- Job: hold up the sloping front of a patrol robot's deck when someone sits on its edge.
- Datum: y = 0 at the inner face of the deck's front skirt, running rearward; z = 0 at the top of the chassis lid.
- The lid is flat and begins at y = 60. Nothing supports the rib ahead of that.
- The deck's underside is at z = 74 at y = 0 and climbs at 11° to a crease at y = 194. Skirt and slope are one 2 mm aluminium sheet with an inner bend radius of 2.
- The rib is fixed to the deck for good and only stands on the lid.
- Behind the crease the deck is held down: by M8 screws into pillars on the lid, the nearest at y = 280, and by a tower that is screwed down through it and whose side wall stands on it from the crease rearward, 15 beside the rib.
- Load: 800 N down at the front edge, all on one rib.
- The deck is painted as a whole; rain may reach the rib.
- 20 a year.

The load hangs 60 mm ahead of the lid, so the rib is a short, deep cantilever. It is a flat 3 mm plate of 5052, the deck's own alloy, so that it can be TIG-stitched to the underside and painted with it. Laser cutting gives the whole outline, with no bends.

The rib fills the height between lid and deck. At the lid's edge it is 86 deep, so 800 N × 60 mm over 3 × 86²/6 mm³ gives 13 MPa. The lid cannot pull, so the rib would tip about that edge: the deck, held down behind the crease, has to press on the rib's rear end, 129 behind the edge, with 800 × 60/129 = 372 N.

The top follows the 11° slope and stops 5 short of the crease. The upper front corner is cut off by 6 × 7 to clear the bend's inner radius. The front edge stands against the skirt.

CAD program (FreeCAD, mm):

```python
"""Deck front rib. The ribs are welded under the deck and stand on the lid: they carry someone who sits or leans on it.

Drawn in its place on the robot: the brief's y = 0 lies at y = -530 here and its z = 0 at z = 498; x = 0 is the middle of the plate.
"""

import math
import FreeCAD as App
import Part
from FreeCAD import Vector

HULL_TOP = 492
SKIN = 2
LID_T = 6
LID_TOP = HULL_TOP + LID_T
DECK_TOP = 612
DECK_BROW = 574
DECK_FRONT = (252, -532)
DECK_RIB_T = 3
TOWER_X = 150
ROOF_Z = 1092
NOSE_X, NOSE_TOP_Y, NOSE_LEAN, NOSE_SWEEP = 42, -258, 25, 53.5


def both(size):
    return (-size, size)


def prism(points, span):
    outline = [Vector(span[0], y, z) for y, z in points]
    face = Part.Face(Part.makePolygon([*outline, outline[0]]))
    return face.extrude(Vector(span[1] - span[0], 0, 0))


def normal(points):
    points = [Vector(*p) for p in points]
    return sum((a.cross(b) for a, b in edges_of(points)), Vector()).normalize()


def edges_of(points):
    return list(zip(points, [*points[1:], points[0]]))


def across(a, b):
    """Three points of the facet that runs along x through two (y, z)."""
    return [(0, *a), (0, *b), (1, *a)]


LEAN, SWEEP = math.tan(math.radians(NOSE_LEAN)), math.tan(math.radians(NOSE_SWEEP))
MIDDLE_SLANT, CHEEK_SLANT = math.hypot(1, LEAN), math.hypot(1, LEAN, SWEEP)


def on_nose(x, z, proud=0):
    """The point at x and z of the nose, the raked front of the tower on the deck, on a skin that stands proud of it. Here it sets the crease."""
    back = max(-proud * MIDDLE_SLANT, SWEEP * (abs(x) - NOSE_X) - proud * CHEEK_SLANT)
    return (x, NOSE_TOP_Y - LEAN * (ROOF_Z - z) + back, z)


CREASE_Y = on_nose(TOWER_X, DECK_TOP)[1]


def under_deck(facet, x, y):
    """The height of a sloping facet's underside."""
    n = normal(facet)
    return facet[0][2] - (n.x * (x - facet[0][0]) + n.y * (y - facet[0][1])) / n.z - SKIN / abs(n.z)


slope, front, back = across((CREASE_Y, DECK_TOP), (DECK_FRONT[1], DECK_BROW)), DECK_FRONT[1] + SKIN, CREASE_Y - 5
brow = [(y, under_deck(slope, 0, y)) for y in (back, front + 6)]
rib = prism([(back, LID_TOP), *brow, (front, brow[1][1] - 7), (front, LID_TOP)], both(DECK_RIB_T / 2))

result = rib
Part.show(result)
```
